In a shelf slide, 4 mm balls roll between the grooves of a fixed and a moving rail and need to be kept apart in a row; there are four such rows in a shelf, so 80,000 a year. Beside the grooves the gap between the rails is about 2.5 mm high and 9 mm wide. Measured from the fixed rail's front, a buffer's face is at 29.7 mm and the moving rail's pusher is at 472.5 mm when shut; the pusher comes forward 229 mm, and at that point this part must be pinched between the two and take about 180 N along its length, in grease.

The pusher and the buffer end up 472.5 − 229 − 29.7 = 213.8 mm apart, so that is the strip's length. It holds 13 balls at 17 mm pitch, a row of 204 mm, which spreads the tilting load well.

Acetal slides on greased steel and is elastic enough for balls to snap in: the 4 mm ball passes a 3.9 mm mouth into a 4.1 mm pocket. The balls then stay put while the slide is assembled. The strip is injection moulded, parted through the balls' centres. The pockets are widest there, so the pins that form them must spring out through the mouths. With a 3.8 mm mouth that would be a stretch of 8%, where about 5% is usual for acetal. The 3.9 mm mouth brings the stretch down to 5% and still holds the ball by 0.1 mm.

At 8 × 1.8 mm it fits the gap. Beside a ball about 7.2 mm² of section remains, so 180 N gives 25 MPa, against a yield of about 65. The balls, sitting in their grooves every 17 mm, keep the strip from buckling.

The part in CadQuery (millimetres):

```python
"""Outer retainer. The origin is in the strip's middle, not at the fixed rail's front; its length runs along Y."""

import cadquery as cq

MEMBER_T, ROLL_R = 1.2, 1
TRAVEL = 458  # the shelf's whole pull; the moving rail makes half of it
OUTER_STOP_Y = 15.5
MIDDLE_STOP_Y = 471.5
BALLS, BALL_PITCH = 13, 17
STRIP_W, STRIP_T, STRIP_POCKET, STRIP_MOUTH = 8, 1.8, 4.1, 3.9  # the balls snap in, and the mould's pins spring out
BUFFER_L = 12
STAGE = TRAVEL / 2
END = ROLL_R + MEMBER_T  # what a folded end takes of a member's length
STRIP_ENDS = (OUTER_STOP_Y + END + BUFFER_L, MIDDLE_STOP_Y + ROLL_R)
STRIP_L = STRIP_ENDS[1] - STRIP_ENDS[0] - STAGE
BALL_ROW = [(0, (i - (BALLS - 1) / 2) * BALL_PITCH) for i in range(BALLS)]

pockets = cq.Workplane("XY").pushPoints(BALL_ROW).sphere(STRIP_POCKET / 2)

strip = (
    cq.Workplane("XY")
    .box(STRIP_W, STRIP_L, STRIP_T)
    .faces(">Z")
    .workplane(origin=(0, 0, 0))
    .pushPoints(BALL_ROW)
    .hole(STRIP_MOUTH)
    .cut(pockets)
)

result = strip
```
